This upright borders the doorway in a cat cage's front panel. Take heights from the centre of the panel's bottom wire, and depth from the panel's mid-plane.

It is fixed to 4 mm wires centred in that plane: the panel's border at 0 and 548 mm, short rails at 137 and 274 mm, and a full rail at 411 mm, which is the top of the doorway. Two stand on each side of the opening, 40.5 mm apart.

On one side the door's eyes turn round the inner upright, on the outside of the panel. On the other, a keeper for the bolt is fixed across both, centred at 217.5 mm. A cat's push of 100 N on the shut door pulls the inner one outward there with 120 N.

When the cage folds, another panel's upright and door land on the outside near the top edge, so keep that face free. Eight go into each cage, 240,000 a year.

The pull of 120 N acts between the short rails, 80.5 mm above one and 56.5 mm below the other. That is 120 × 80.5 × 56.5 / 137 = 3,980 N·mm. In 5 mm wire it means 325 MPa, in 4 mm wire 634 MPa. Against a yield of 550 MPa for hard-drawn mild steel, 5 mm it is. The rails give a little, so the true stress will be higher and needs a test.

Up to the top of the doorway the wire runs outside the rails, where the eyes can pass round it. Between 436 and 523 mm it slants through the panel's plane, and it meets the top wire from inside. This leaves the outer face there free for the folded door.

The slant is only about 5.5°, made with two slight bends. About 25 mm between each bend and its crossing is left straight for the weld.

The model, in CadQuery:

```python
"""Jamb. Over the door it crosses to the inside of the frame, to leave room for the jamb and door that fold onto it.

It is drawn lying down: heights run along y from the bottom wire's centre, and z points to the outside from the panel's mid-plane.
"""

import math

import cadquery as cq

HEAVY = 4
STOUT = 5
TIGHT = 1.5  # centre-line radius of a corner, in wire diameters
TRIM = 1.5  # a wire ends this far past the centre of the last one that it crosses
SET_DOWN = 0.3  # two wires sink this far into each other in their weld
DEPTH = 548
TIER = DEPTH  # walls and roof share one frame
RAIL_PITCH = TIER / 4
JAMB_OUT = (HEAVY + STOUT) / 2 - SET_DOWN
JAMB_KNEE = 25  # from the wires between which a jamb crosses to the inside

knee_start = 3 * RAIL_PITCH + JAMB_KNEE
knee_end = TIER - JAMB_KNEE

# each bend starts and ends this far from its corner
slope = math.atan2(2 * JAMB_OUT, knee_end - knee_start)
setback = TIGHT * STOUT * math.tan(slope / 2)
along, across = setback * math.cos(slope), setback * math.sin(slope)

line = (
    cq.Workplane("YZ")
    .moveTo(-TRIM, JAMB_OUT)
    .lineTo(knee_start - setback, JAMB_OUT)
    .tangentArcPoint((knee_start + along, JAMB_OUT - across), relative=False)
    .lineTo(knee_end - along, -JAMB_OUT + across)
    .tangentArcPoint((knee_end + setback, -JAMB_OUT), relative=False)
    .lineTo(TIER + TRIM, -JAMB_OUT)
)

result = cq.Workplane("ZX", origin=(0, -TRIM, JAMB_OUT)).circle(STOUT / 2).sweep(line)
```
